This is the part of a robotic mower that touches obstacles first, round nose and flanks. Origin: ground under the rear axle; x rearward, y right, z up, mm.
- Four fixed posts at (-430, ±190) and (-162, ±199): 26 shoulders at z = 134.6, 9 necks to z = 138.3, then 25 washers.
- It must move 12 back and 5 to either side, and return to the middle.
- Two springs, outside 12, at y = ±40, z = 100, press forward on it at x = -573, 9 N each.
- Magnets 6 x 3 at (-464, ±186), underside z = 136, work the switches.
- The frame's nose, at x = -548, z 100 to 114, may take the final blow: 400 N.
- Shell edge above at z = 140, but between y = ±157 the fixed nose panel reaches down to z = 128, save in the dock's slot within y = ±59; wheels start at x = -123. A dock tongue 100 wide passes over the nose at z = 130.
- Sun, rain, stones. 60,000 a year.

One U-shaped ASA moulding, 3.2 mm thick, reaches round the nose and down both flanks. Its top is at z = 138, 2 mm under the shell, and dips to 126 across the nose, where it slides 2 mm under the nose panel and leaves 4 mm to the dock's tongue. The flanks end early enough to leave about 6 mm to the wheels when it is pushed right back.

Four inner tabs lie between the posts' shoulders and washers with 0.5 mm of play. Each opening traces all that the neck can reach, with a V at both ends. The springs draw the necks into one V, which centres the bumper; a push from the side runs along the V's flank and becomes a move back.

Four ribs at y = ±18 and ±62 stop 12 mm short of the frame's nose. They take the 400 N, about 3.5 MPa in each, and spare the posts. Seats, ribs and openings all lie along the pull, so the mould needs no slides.

CAD program (CadQuery, mm):

```python
"""Bumper. Floats on four posts against two springs, 18 N together. A V at each end of its openings centres it, and the rear one turns a push of 20 N from the side into a move back.
A switch lets go after 4 of its 12; the cameras slow the mower to 0.45 m/s before anything that they see."""

import math
import cadquery as cq

BUMPER = [(-579, 0), (-578, 55), (-572, 104), (-557, 146), (-533, 181), (-502, 212), (-467, 236), (-432, 247), (-385, 251),
          (-300, 252), (-200, 253), (-120, 253), (-60, 230), (-30, 120), (-25, 0)]
BUMPER_Z0, BUMPER_BEVEL_Z, BUMPER_Z1, BUMPER_BEVEL, BUMPER_RIM, BUMPER_T = 66, 128, 138, 18, 34, 3.2
BUMPER_DIP, BUMPER_DIP_Y, BUMPER_END_X, BUMPER_END_Y = 12, 159, -153, 221
MAGNET_SEAT = 6.2
FLOOR_Z = 114
FRAME_T = 3.5
FRAME_X = -548
FRAME_SKIRT = 10
FRAME_Z = FLOOR_Z - FRAME_T
BUMP = 12
SWAY = 5
CENTRING = 30
GUIDES = [(-430, 190), (-162, 199)]
GUIDE_D = 9.2
SPRING_Y = 40
SPRING_Z = 100
SPRING_SEAT_X = -573
PEG_L = 6
BUFFER_YS = (18, 62)
BUMPER_SPRING = {"wire": 1.0, "outer": 12, "active_coils": 6, "free_length": 33, "fitted_length": FRAME_X - 0.5 - SPRING_SEAT_X}
BUMPER_MAGNET = (-464, 186)


def tan(angle):
    return math.tan(math.radians(angle))


def both(*spots):
    """Each spot (x, y) on the left and on the right."""
    return [(x, side * y) for x, y in spots for side in (-1, 1)]


def across(half):
    """A polygon (x, y) from its half at +y."""
    return [(x, -y) for x, y in half] + half[::-1]


def upright(half):
    """A polygon (u, v) from its half at +u."""
    return half + [(-u, v) for u, v in half[::-1]]


def rect(x, y, length, width):
    return [(x + i * length / 2, y + j * width / 2) for i, j in ((-1, -1), (1, -1), (1, 1), (-1, 1))]


def outline(corners, inset=0):
    """The corners of an anticlockwise polygon (x, y), moved inward by inset."""
    points = [cq.Vector(x, y) for x, y in corners]
    moved = []
    for k, point in enumerate(points):
        come, go = (point - points[k - 1]).normalized(), (points[(k + 1) % len(points)] - point).normalized()
        normals = [cq.Vector(-way.y, way.x) for way in (come, go)]
        moved.append(point + (normals[0] + normals[1]) * (inset / (1 + normals[0].dot(normals[1]))))
    return moved


def headings(half):
    """The way that a smooth closed curve runs at each station of its half at +y."""
    inner = [((b - a).normalized() * (c - b).Length + (c - b).normalized() * (b - a).Length).normalized() for a, b, c in zip(half, half[1:], half[2:])]
    return [cq.Vector(0, 1, 0), *inner, cq.Vector(0, -1, 0)]


def curve(stations, inset=0, z=0):
    """A level smooth outline through stations (x, y), moved inward by inset."""
    half = [cq.Vector(x, y, z) for x, y in stations]
    steps = [0.0]
    for a, b in zip(half, half[1:]):
        steps.append(steps[-1] + (b - a).Length)
    half = [p + cq.Vector(way.y, -way.x, 0) * inset for p, way in zip(half, headings(half))]
    return cq.Wire.assembleEdges([
        cq.Edge.makeSpline([cq.Vector(p.x, side * p.y, p.z) for p in half],
                           tangents=[cq.Vector(0, side, 0), cq.Vector(0, -side, 0)], parameters=steps, scale=False)
        for side in (1, -1)])


def tiers(stations, *levels):
    """A solid through levels (inset, z) of one smooth outline."""
    return cq.Workplane(obj=cq.Solid.makeLoft([curve(stations, inset, z) for inset, z in levels], True))


def prism(shape, z0, z1, inset=0, draft=1):
    """The polygon at z0, drawn to z1 and narrowing on its way by the draft."""
    return (
        cq.Workplane("XY", origin=(0, 0, z0))
        .polyline(outline(shape, inset)).close()
        .workplane(offset=z1 - z0)
        .polyline(outline(shape, inset + abs(z1 - z0) * tan(draft))).close()
        .loft(ruled=True)
    )


def one(shape):
    """The largest solid of a result."""
    return cq.Workplane(obj=max(shape.solids().vals(), key=lambda solid: solid.Volume()))


def rib(x0, x1, y, z0, z1, t=2, draft=0.5):
    """A rib from x0 to x1, t thick at its root z0."""
    return prism(rect((x0 + x1) / 2, y, x1 - x0, t), z0, z1, 0, draft)


def bumper_body(wall=0):
    lean, rise = (BUMPER_BEVEL_Z - BUMPER_Z0) * tan(2), BUMPER_Z1 - BUMPER_BEVEL_Z
    knee, top = (lean + wall, BUMPER_BEVEL_Z - 0.55 * wall), (BUMPER_BEVEL + 0.3 * wall, BUMPER_Z1 - wall)
    body = tiers(BUMPER, (wall - tan(2) * 10, BUMPER_Z0 - 10), knee, top)
    low = tiers(BUMPER, (2 * knee[0] - top[0], 2 * knee[1] - top[1] - BUMPER_DIP), (top[0], top[1] - BUMPER_DIP))
    section = upright([(BUMPER_DIP_Y - 2, BUMPER_BEVEL_Z - BUMPER_DIP - rise / 2), (BUMPER_DIP_Y + 14, BUMPER_Z1 + rise)])
    dip = cq.Workplane("YZ", origin=(-600, 0, 0)).polyline(outline(section, -wall)).close().extrude(200)
    end = prism(across([(-700, 300), (BUMPER_END_X - 32, 300), (BUMPER_END_X + 11, 236)]), 150, 40, wall, -1)
    return one(body.cut(dip.cut(low)).intersect(end))


under = BUMPER_Z1 - BUMPER_T
(front_x, front_y), (rear_x, rear_y) = GUIDES
core = bumper_body(BUMPER_T / 2)

bumper = (
    bumper_body()
    .cut(cq.Workplane("XY", origin=(-350, 0, 0)).box(700, 600, BUMPER_Z0, centered=(True, True, False)))
    .cut(bumper_body(BUMPER_T))
    .cut(tiers(BUMPER, (BUMPER_RIM, 40), (BUMPER_RIM, 160)))
    .cut(prism(rect(-150, 0, 60, 2 * BUMPER_END_Y), 40, 160))
)

# tabs
for spot, length, width, r in (((front_x - 13, front_y + 6), 58, 48, 6), ((rear_x - 8, rear_y + 9), 46, 46, 5)):
    tabs = (
        cq.Workplane("XY", origin=(0, 0, under))
        .pushPoints(both(spot))
        .rect(length, width)
        .extrude(BUMPER_T)
        .edges("|Z")
        .fillet(r)
    )
    bumper = bumper.union(tabs)

# all that a post's middle can reach, widened by the post
back, end = SWAY * tan(CENTRING), BUMP + 0.1
reach = [(0, 0), (-back, SWAY), (back - end, SWAY), (-end, 0), (back - end, -SWAY), (-back, -SWAY)]
opening = cq.Workplane("XY", origin=(0, 0, under)).polyline(reach).close().offset2D(GUIDE_D / 2).extrude(BUMPER_T)
for x, y in both(*GUIDES):
    bumper = bumper.cut(opening.translate((x, y, 0)))

# seats for the magnets
for x, y in both(BUMPER_MAGNET):
    bumper = (
        bumper
        .union(cq.Workplane(obj=cq.Solid.makeCone(5, 5 - tan(1), 1, cq.Vector(x, y, BUMPER_Z1))))
        .cut(cq.Workplane("XY", origin=(x, y, BUMPER_Z1 - 2)).circle(MAGNET_SEAT / 2).extrude(3))
    )

# seats for the springs, between three ribs
reach = BUMPER_SPRING["outer"] / 2
for y in (-SPRING_Y, SPRING_Y):
    seat = prism(rect(SPRING_SEAT_X - 2.1, y, 4, 2 * reach + 2), SPRING_Z - reach - 1, BUMPER_Z1, 0, -0.6)
    for dy, dz in ((-reach - 1.2, -reach - 2), (0, reach + 0.2), (reach + 1.2, -reach - 2)):
        seat = seat.union(rib(SPRING_SEAT_X - 4, SPRING_SEAT_X + PEG_L, y + dy, BUMPER_Z1, SPRING_Z + dz, 2.6, 0.6))
    bumper = bumper.union(seat.intersect(core))

# ribs that land on the frame's nose, and spare the posts a blow
for _, y in both(*[(0, y) for y in BUFFER_YS]):
    buffer = rib(SPRING_SEAT_X - 8, FRAME_X - BUMP + (BUMPER_Z1 - FLOOR_Z) * tan(0.6), y, BUMPER_Z1, FRAME_Z - FRAME_SKIRT, 2.8, 0.6)
    bumper = bumper.union(buffer.intersect(core))

result = bumper
```
